Design the upper nose shell of a drone; it keeps rain off the avionics and carries a laser scanner and three cameras. Datum: belly centre, y rearward, z up.

Lower shell: sides at x ±60, narrowing from y -136 through (±54, -149) and (±43, -157) to a blunt nose at y -174. Its upper edge is at z 108, but z 65 ahead of y -161. At y -52 a cover follows, 120 wide, its roof at z 177 with 14 mm corners. Leave 1 mm for foam tape. M3 screws come through the 2 mm side walls at y -128 and -72, z 101; from z 108 down these walls draw in by 1 degree.

Scanner: centre y -125, flange top z 171, screws at ±21 both ways. It lifts a dome, 40 mm across, whose 45 mm flange has its top at z 184.8; a 41 x 2 O-ring lies on that.

Cameras: M12 lens at (0, -174, 164.5) looking forward; 11 mm barrels at (±61, -143, 161) looking sideways.

100 a year.

Cameras look three ways, the dome is held from below, and tabs must reach down inside the lower shell. A mould would need several slides, which 100 a year won't pay for. I sinter the cover in PA12 and paint it against water and sunlight.

The general wall is 1.5 mm. A raised plinth carries the dome: its lip has a 40.5 mm hole and sits 1.5 mm above the dome's flange, so the 2 mm O-ring is squeezed by a quarter. Four posts reach down to the scanner's flange, and its screws clamp dome and seal in one go.

The cheeks slant where the side cameras sit, so bulges at the upper corners bring their faces out to x 61 and square to the side. Their seats are bored 11.2 mm. The front lens gets a flat seat with a 12.3 mm hole.

Four tabs, 10 mm wide, pass inside the side walls with 0.1 to 0.3 mm to spare and hold threaded inserts for the M3 screws.

The part in build123d (millimetres):

```python
"""Nose cover."""

import math
from functools import cache
from build123d import *

CUT, COMMON = Mode.SUBTRACT, Mode.INTERSECT
UP = (Align.CENTER, Align.CENTER, Align.MIN)
ALONG_Y = Rot(-90, 0, 0)
SIDES = (1, -1)


def both(*points):
    """Each point on the right and on the left."""
    return [(side * x, *rest) for x, *rest in points for side in SIDES]


WALL, COVER_WALL = 2, 1.5
HALF_W, BELLY_HALF_W, CHINE_Z, DECK_Z, ROOF_Z, ROOF_R = 60, 42, 24, 108, 177, 14
NOSE_Y, NOSE_HALF_W, NOSE_SEAM_Z, CHIN_Z = -174, 39.5, 65, 17
CHEEK = [(43, -157), (54, -149), (HALF_W, -136)]  # where the nose widens into the sides
TAIL_Y, TAIL_Z, TAIL_R, BELLY_Y = 168, 58, 12, (-152, 72)
COVER_SEAM_Y = -52
SEAM = 0.3
GASKET_T = 1
DRAFT = 1
WALL_RIBS = (-21, 41)
BROW = [(32, -151, 164.5, 19, 10), (40, -150.5, 164.5, 20, 13.2), (48, -147.5, 164, 18.5, 14), (55, -145, 162.5, 15, 12), (61, -143, 161, 7.5, 7.5)]  # the camera bulges at the upper corners: x, centre, half length, half height
DOME_Y = -125
DOME_Z = 188.5
DOME_D = 40
PLINTH_D = (69, 46)
PLINTH_LIP_Z = 186.3
LENS_Z = 164.5
BEZEL_D = 18
PLINTH_BUMP, PLINTH_BUMP_R = (24.5, DOME_Y, 185), 3
STRIP_AT, STRIP_D, STRIP_Z = (53, -148.3), 4, [(66, 104), (112, 150)]  # raised strips on the cheeks, below and above the seam
SCANNER_Z = 171
SCANNER_HOLES = both((21, 21), (21, -21))
PILOT = 2.3
RAIL_Y = sum(WALL_RIBS) / 2
TAB_Z, TAB_W, NOSE_TABS, BATTERY_TABS = 101, 10, (-128, -72), (RAIL_Y, 142)
TAIL_CAMERA = (38, TAIL_Y - 0.2, 80)


def side_x(z):
    """The half width of the fuselage between its chine and its deck."""
    return HALF_W - (DECK_Z - z) * math.tan(math.radians(DRAFT))


TABS = [Pos(side * HALF_W, y, TAB_Z) * Rot(0, side * 90, 0) for y in NOSE_TABS + BATTERY_TABS for side in SIDES]
CAMERAS = [Pos(side * BROW[-1][0], *BROW[-1][1:3]) * Rot(0, side * 90, 0) for side in SIDES] + [Pos(at) * ALONG_Y for at in both(TAIL_CAMERA)]
LENS = Pos(0, NOSE_Y, LENS_Z) * Rot(90, 0, 0)


def rounds(places, d, z0, z1, mode=Mode.ADD):
    """A post, or a hole, from z0 to z1 at each place."""
    with Locations(*places), Locations((0, 0, min(z0, z1))):
        Cylinder(d / 2, abs(z1 - z0), align=UP, mode=mode)


def blocks(places, x, y, z, mode=Mode.ADD):
    """A block between the given limits at each place."""
    with Locations(*places), Locations((sum(x) / 2, sum(y) / 2, sum(z) / 2)):
        Box(abs(x[1] - x[0]), abs(y[1] - y[0]), abs(z[1] - z[0]), mode=mode)


def half_outline(points, radii):
    """A symmetric outline from its right half, with a radius at each corner."""
    with BuildSketch() as outline:
        Polygon(*points, *[(-x, y) for x, y in reversed(points)], align=None)
        for (x, y), r in zip(points, radii):
            if r:
                fillet([v for v in outline.vertices() if math.dist((abs(v.X), v.Y), (x, y)) < 1e-6], r)
    return outline.sketch


def around(width):
    return -width / 2, width / 2


HERE = [Location()]


@cache
def hull_plan(inset):
    right = [(NOSE_HALF_W, NOSE_Y + 2.5), *CHEEK, (HALF_W, TAIL_Y)]
    left = [(-x, y) for x, y in reversed(right)]
    with BuildSketch() as plan:
        with BuildLine():
            Polyline(*right, *left)
            ThreePointArc(left[-1], (0, NOSE_Y), right[0])
        make_face()
        for corner, r in zip(right, (4, 6, 10, 10, TAIL_R)):
            fillet([v for v in plan.vertices() if math.dist((abs(v.X), v.Y), corner) < 1e-6], r)
        if inset:
            offset(amount=-inset)
    return plan.sketch


@cache
def hull_section(inset):
    with BuildSketch() as section:
        add(half_outline([(BELLY_HALF_W, 0), (side_x(CHINE_Z), CHINE_Z), (HALF_W, DECK_Z), (HALF_W, ROOF_Z)], (8, 20, 0, ROOF_R)))
        if inset:
            offset(amount=-inset)
    return section.sketch


@cache
def hull(inset=0):
    """The fuselage as one solid; with an inset, the room inside it."""
    with BuildPart() as body:
        extrude(hull_plan(inset), amount=ROOF_Z, dir=(0, 0, 1))
        extrude(Plane.XZ * hull_section(inset), amount=200, both=True, mode=COMMON)
        with BuildSketch(Plane.YZ) as side:
            Polygon((BELLY_Y[0], 0), (BELLY_Y[1], 0), (TAIL_Y + 6, TAIL_Z), (TAIL_Y + 6, ROOF_Z + 6), (NOSE_Y + 18, ROOF_Z + 6), (NOSE_Y - 4, ROOF_Z - 3), (NOSE_Y - 4, CHIN_Z + 3), align=None)
            fillet(side.vertices().group_by(Axis.Y)[0], 25)
            if inset:
                offset(amount=-inset)
        extrude(amount=100, both=True, mode=COMMON)
    return body.part


def cheek_strip(low, high):
    with BuildPart(mode=Mode.PRIVATE) as strip:
        rounds(both(STRIP_AT), STRIP_D, low, high)
        fillet(strip.edges().filter_by(GeomType.CIRCLE), 1.5)
    return strip.part


def brows(inset):
    with BuildPart() as bulges:
        for x, y, z, half_l, half_h in BROW[:-1] if inset else BROW:
            with BuildSketch(Plane.YZ.offset(x)), Locations((y, z)):
                Ellipse(half_l - inset, half_h - inset)
        loft()
        mirror(about=Plane.YZ)
    return bulges.part


def cover_tabs(places):
    """Tabs that reach down inside the lower fuselage, each with the hole for an insert."""
    for tab in places:
        side = math.copysign(1, tab.position.X)
        blocks([(0, tab.position.Y)], (side * (HALF_W - 8), side * (HALF_W - WALL - SEAM)), around(TAB_W), (TAB_Z - 4.5, DECK_Z + 3.5))
        blocks([(0, tab.position.Y)], (side * (HALF_W - 8), side * (HALF_W - 1)), around(TAB_W), (DECK_Z + GASKET_T, DECK_Z + 3.5))
    rounds(places, 4, -9, -WALL, CUT)


def behind_nose_cover(gap):
    """All that lies behind and below the nose cover, grown by a gap."""
    with BuildPart() as rest:
        blocks(HERE, around(200), (COVER_SEAM_Y - gap, TAIL_Y), (0, ROOF_Z))
        blocks(HERE, around(200), (CHEEK[0][1] - 4 - gap, 0), (0, DECK_Z + gap))
        blocks(HERE, around(200), (NOSE_Y - 1, 0), (0, NOSE_SEAM_Z + gap))
    return rest.part


dome, foot, top = [(0, DOME_Y)], PLINTH_D[0] / 2, PLINTH_D[1] / 2
scanner_screws = [(x, DOME_Y + y) for x, y in SCANNER_HOLES]
with BuildPart() as cover:
    add(hull())
    add([brows(0), cheek_strip(*STRIP_Z[1])])
    with Locations((0, DOME_Y, ROOF_Z)):
        Cone(foot, top, DOME_Z - ROOF_Z, align=UP)
    with Locations(*both(PLINTH_BUMP)):
        Sphere(PLINTH_BUMP_R, rotation=(90, 0, 0))
    add(hull(COVER_WALL), mode=CUT)
    add(brows(WALL), mode=CUT)
    with Locations((0, DOME_Y, ROOF_Z - WALL)):
        Cone(foot - 1, top - 0.5, PLINTH_LIP_Z - ROOF_Z + WALL, align=UP, mode=CUT)
    add(behind_nose_cover(GASKET_T), mode=CUT)
    rounds(dome, DOME_D + 0.5, PLINTH_LIP_Z, DOME_Z, CUT)
    rounds(scanner_screws, 6.5, SCANNER_Z, ROOF_Z + 1.5)
    rounds(scanner_screws, PILOT, SCANNER_Z, ROOF_Z + 2, CUT)
    rounds([LENS], BEZEL_D - 1, -4, 0)  # flat seats for the camera and its bezel
    rounds([LENS], 12.3, -4, 0, CUT)
    rounds(CAMERAS[:2], 14, -8, -2.5)
    rounds(CAMERAS[:2], 11.2, -8, 1, CUT)
    cover_tabs(TABS[:4])

result = cover.part
```
